- Lifting surface of the right forewing on a 64 g flapping butterfly.
- Datum: servo hub; x outboard, y forward, in mm, laid flat.
- A 1.2 mm leading-edge rod is glued on top, through (19, 29), (38, 64), (79, 117), (152, 171), (227, 196), (295, 201) and (355, 192).
- A 1.5 mm spar runs from (22, 12) at 39° to that rod. Four 0.8 mm ribs end near (368, 162), (334, 86), (293, 1) and (227, −73).
- A root plate is glued on top at the hub. Its lug passes down through the cloth along a line at 25°, from radius 9.3 to 23.5, and from 0.5 behind that line to 3 ahead.
- Twelve small lights are glued on top; a doubling patch goes under the spar's tip.
- Air pressure: 3 N/m² steady, about 18 in a gust.
- Edges must not fray. 400 a year.

Low mass and a clean free edge decide the material: ripstop polyester kite cloth of 35 g/m². The panel covers about 0.066 m², so it weighs 2.3 g. A laser cuts it and melts the edge, which stops fraying without a hem.

The front edge follows the leading-edge rod 1.5 mm ahead of its centre line. That leaves 0.9 mm of cloth beyond the rod for glue. The outer and rear edges run just past the rib tips, so each rib supports the cloth almost to its border, with free cloth between them.

At the hub a notch, open inboard, clears the lug by 0.3 mm on its long sides and outer end. The root plate can then lie flat on the cloth while its lug reaches below.

The model, in build123d:

```python
"""Right forewing skin."""

import functools
import math
from build123d import *

RIGHT, LEFT = SIDES = 1, -1
UP = Vector(0, 0, 1)
TOE = 25  # each shaft points back and outward by this angle
ARM_T = 2
LEAD_IN = 0.3
CLOTH_T = 0.1
KNEE, FORK = (8, 4), (8, 1)
SOCKETS = {  # where the arm starts, its heading, length and width, the rod's diameter and how deep it goes
    "edge": (KNEE, 66, 27, 3.2, 1.2, 12),
    "spar": (FORK, 39, 17.5, 3.6, 1.5, 13),
    "outer": (FORK, -25, 12.5, 3.2, 1.0, 8),
    "inner": (KNEE, -101, 24.5, 3.2, 1.0, 12),
}
LUG_R = (9.3, 23.5)
LUG_CHEEK = 2
LUG_SEAT = 1.5
EDGE_CURVE, EDGE_END_HEADING = [(38, 64), (79, 117), (152, 171), (227, 196), (295, 201), (355, 192)], -13
EDGE_MARGIN = 1.5
FORE_TIP = [(366, 181), (370, 163), (365, 144)]
FORE_HEEL = [(294, 0), (277, -35), (254, -63), (227, -75), (200, -78), (170, -71), (130, -53)]
FORE_ROOT, NOTCH_R = [(80, -31), (16, -0.5)], (14, 11)  # the cloth is notched round the root's lug, from behind it and from ahead of it


def heading(angle):
    return Vector(math.cos(math.radians(angle)), math.sin(math.radians(angle)), 0)


def mouth(name):
    start, angle, length = SOCKETS[name][:3]
    return Vector(start) + heading(angle) * length


def socket_way(name):
    return heading(SOCKETS[name][1])


@functools.cache
def edge_line():
    return Edge.make_spline([mouth("edge"), *map(Vector, EDGE_CURVE)], [socket_way("edge"), heading(EDGE_END_HEADING)])


def beside(line, u, margin):
    """The point that lies by margin to the left of a line."""
    return line @ u + UP.cross(line % u) * margin


side = RIGHT

line = edge_line()
front = [beside(line, k / 12, EDGE_MARGIN) for k in range(13)]
outer = (Vector(FORE_HEEL[0]) - Vector(FORE_TIP[-1])).normalized()
rear = (Vector(FORE_ROOT[1]) - Vector(FORE_ROOT[0])).normalized()
behind, ahead, end = ARM_T / 2 - LUG_SEAT - LEAD_IN, ARM_T / 2 + LUG_CHEEK + LEAD_IN, LUG_R[1] + LEAD_IN
notch = [heading(TOE) * r + heading(TOE + 90) * y for r, y in ((NOTCH_R[0], behind), (end, behind), (end, ahead), (NOTCH_R[1], ahead))]
with BuildPart() as skin:
    with BuildSketch():
        with BuildLine():
            Spline(*front, tangents=(line % 0, line % 1))
            Spline(front[-1], *FORE_TIP, tangents=(line % 1, outer))
            Line(FORE_TIP[-1], FORE_HEEL[0])
            Spline(*FORE_HEEL, FORE_ROOT[0], tangents=(outer, rear))
            Polyline(*FORE_ROOT, *notch, front[0])
        make_face()
    extrude(amount=CLOTH_T, dir=(0, 0, -1))
    if side == LEFT:
        mirror(about=Plane.YZ, mode=Mode.REPLACE)

result = skin.part
```
